Keep rotor vibration out of a small drone's video. Four of these carry a 12 g camera under the belly. Heights are measured down from the belly.

- Post: one runs down through each mount, 8.8 mm long, 3.4 mm across at its end and 3.6 mm at the belly.
- A screw with an 8 mm washer closes the post's end and carries the mount.
- Camera plate: 1.2 mm thick, with a 7 mm eye round each post, its underside at 3.5 mm. The mount must hold it in both directions.
- The rotors turn at 69 rev/s in the hover. The camera should bounce and sway well below that, under 45 Hz.
- The plate may not touch the post in flight.
- Outdoor use from frost to summer sun. 400,000 a year.

For 12 g on four mounts to stay under 45 Hz, each may be no stiffer than about 0.24 N/mm. A solid rubber bush of this size would be far stiffer, so the mount is a hollow barrel with a 0.5 mm wall that bulges to 10 mm. In 30 Shore A silicone I estimate 0.2 N/mm, which gives √(800 / 0.012) / 2π = 41 Hz. That has to be measured. Silicone also stays soft in frost.

The plate sits on the barrel's shoulder. A neck 7 mm across passes its eye, and a lip of 8.2 mm above buttons it in.

Only the foot touches the post: its 3.2 mm bore grips the 3.4 mm end and rests on the washer. The neck's 6 mm bore leaves about 1.2 mm round the post for sway.

It is compression moulded between two halves round a core pin. The thin wall stretches enough to come off the pin.

The model, in build123d:

```python
"""Damper. A hollow barrel of 30 Shore A, its origin on the belly. The camera plate sits on its shoulder, and only its foot touches the post."""

from build123d import *

KEEL_Z = -34
DAMPER_D, DAMPER_H, DAMPER_TOP_D = 10, 8.8, 8.2
DAMPER_WAIST, DAMPER_WALL, DAMPER_LIP, DAMPER_HUB, DAMPER_GRIP = 7, 0.5, 1, 0.7, 0.2
POST_D = 3.4
MOUNT_Z = -37.5
MOUNT_T = 1.2

upper, lower, floor = MOUNT_Z + MOUNT_T - KEEL_Z, MOUNT_Z - KEEL_Z, DAMPER_HUB - DAMPER_H
waist, hub, t, belly = DAMPER_WAIST / 2, (POST_D - DAMPER_GRIP) / 2, DAMPER_WALL, (lower + floor) / 2
with BuildPart() as damper:
    with BuildSketch(Plane.XZ):
        with BuildLine():
            Polyline((waist + 0.15, lower - t), (waist - t, lower - t), (waist - t, upper + DAMPER_LIP), (waist, upper + DAMPER_LIP), (DAMPER_TOP_D / 2, upper + 0.4), (DAMPER_TOP_D / 2, upper), (waist, upper), (waist, lower), (waist + 0.4, lower))
            ThreePointArc((waist + 0.4, lower), (DAMPER_D / 2, belly), (waist, floor))
            Polyline((waist, floor), (POST_D / 2 + t, floor), (POST_D / 2 + t, -DAMPER_H), (hub, -DAMPER_H), (hub, floor + t), (waist - 0.15, floor + t))
            ThreePointArc((waist - 0.15, floor + t), (DAMPER_D / 2 - t, belly), (waist + 0.15, lower - t))
        make_face()
    revolve(axis=Axis.Z)

result = damper.part
```
